Please design the plate under the stand of a bench instrument. The datum is the instrument's vertical axis, with x to the right and y to the rear.

Three M8 x 1 levelling screws pass through the plate at (0, -100), (145, 110) and (-145, 110), and carry it. Knurled lock nuts 36 mm in diameter tighten against its underside and should stay under it.

An upright yoke bolts on top. Its foot covers y = 30 to 90 and reaches x = ±128 at the rear. It has M5 threads 20 mm deep at x = ±107.5, y = 52 and 82, and is screwed on from below.

The stand and its load weigh about 100 N, of which the front screw takes up to 50 N. The deck underneath ends 166 mm to the left and 150 mm behind the axis, and the plate must not overhang it. Laboratory use, 200 a year.

Strength hardly matters here. The front screw's 50 N acts 130 mm ahead of the yoke, and 6.5 N·m on a section about 230 mm wide and 12.7 mm thick gives about 1 MPa. The threads ask for thickness: 12.7 mm plate gives the M8 x 1 screws 1.6 diameters of engagement.

So it is milled from 6061 plate, which needs no tooling at 200 a year, and powder coated with the threads masked.

The outline is three corner circles joined by tangents. The rear corners have a radius of 19 mm, which covers the 18 mm radius of the lock nuts and ends 164 mm from the axis, inside the deck's edge. The front corner has 26 mm.

The four yoke holes are 5.5 mm, sunk 9.5 mm wide and 5.5 mm deep from below. M5 x 25 screws then reach 17.8 mm into the yoke's 20 mm threads. The top edge is rounded to 2 mm.

The model, in build123d:

```python
"""Base."""

from collections import namedtuple
from math import copysign, radians, sqrt, tan
from build123d import *

Thread = namedtuple("Thread", "d pitch start end")
POINT = tan(radians(20)) / 2  # length of a 140 degree drill point, in diameters
CLEAR = {3: 3.4, 4: 4.5, 5: 5.5, 16: 16.5, 20: 20.5}  # clearance holes
BASE_T = 12.7
BASE_ROUND = 2
LEVELLERS, BASE_CORNERS = [(0, -100), (145, 110), (-145, 110)], (26, 19, 19)  # screw places, and the corner radius round each
BASE_TAP = Thread(8, 1, 0, BASE_T)
YOKE_SCREWS = [(x, y) for x in (-107.5, 107.5) for y in (52, 82)]
BASE_SINK = (9.5, 5.5)


def core(thread):
    return round(thread.d - thread.pitch, 1)


def past(thread, pitches):
    """The z that lies so many pitches beyond a thread's end."""
    return thread.end + pitches * copysign(thread.pitch, thread.end - thread.start)


def turned(z, *steps, on=Plane.XY, mode=Mode.ADD):
    """Revolves, from z on, cylinders (diameter, to z) and cones (diameter, diameter, to z)."""
    points = [(0, z)]
    for *d, to in steps:
        points += [(d[0] / 2, z), (d[-1] / 2, to)]
        z = to
    with BuildSketch(Plane(on.origin, on.x_dir, -on.y_dir)) as section:
        Polygon(*dict.fromkeys(points + [(0, z)]), align=None)
    revolve(section.sketch, Axis(on.origin, on.z_dir), mode=mode)


def bored(z, *steps, on=Plane.XY):
    turned(z, *steps, on=on, mode=Mode.SUBTRACT)


def drilled(d, start, end, on=Plane.XY):
    bored(start, (d, end), (d, 0, end + copysign(POINT * d, end - start)), on=on)


def tapped(thread, on=Plane.XY, blind=True):
    bored(thread.start, (thread.d, thread.end), on=on)
    if blind:
        drilled(core(thread), thread.start, past(thread, 1.6), on)


def holes(d, places):
    """Round holes in a sketch."""
    with Locations(*places):
        Circle(d / 2, mode=Mode.SUBTRACT)


with BuildPart() as base:
    with BuildSketch():
        tangents = []
        for k in range(3):
            a, b, ra, rb = Vector(LEVELLERS[k - 1]), Vector(LEVELLERS[k]), BASE_CORNERS[k - 1], BASE_CORNERS[k]
            along, lean = (b - a).normalized(), (ra - rb) / (b - a).length
            out = along * lean + along.rotate(Axis.Z, -90) * sqrt(1 - lean**2)
            tangents += [a + out * ra, b + out * rb]
            with Locations(b):
                Circle(rb)
        Polygon(*tangents, align=None)
        holes(CLEAR[5], YOKE_SCREWS)
    extrude(amount=BASE_T)
    fillet(base.faces().sort_by(Axis.Z)[-1].outer_wire().edges(), BASE_ROUND)
    for place in LEVELLERS:
        tapped(BASE_TAP, Plane(place), blind=False)
    for place in YOKE_SCREWS:
        bored(0, BASE_SINK, on=Plane(place))

result = base.part
```
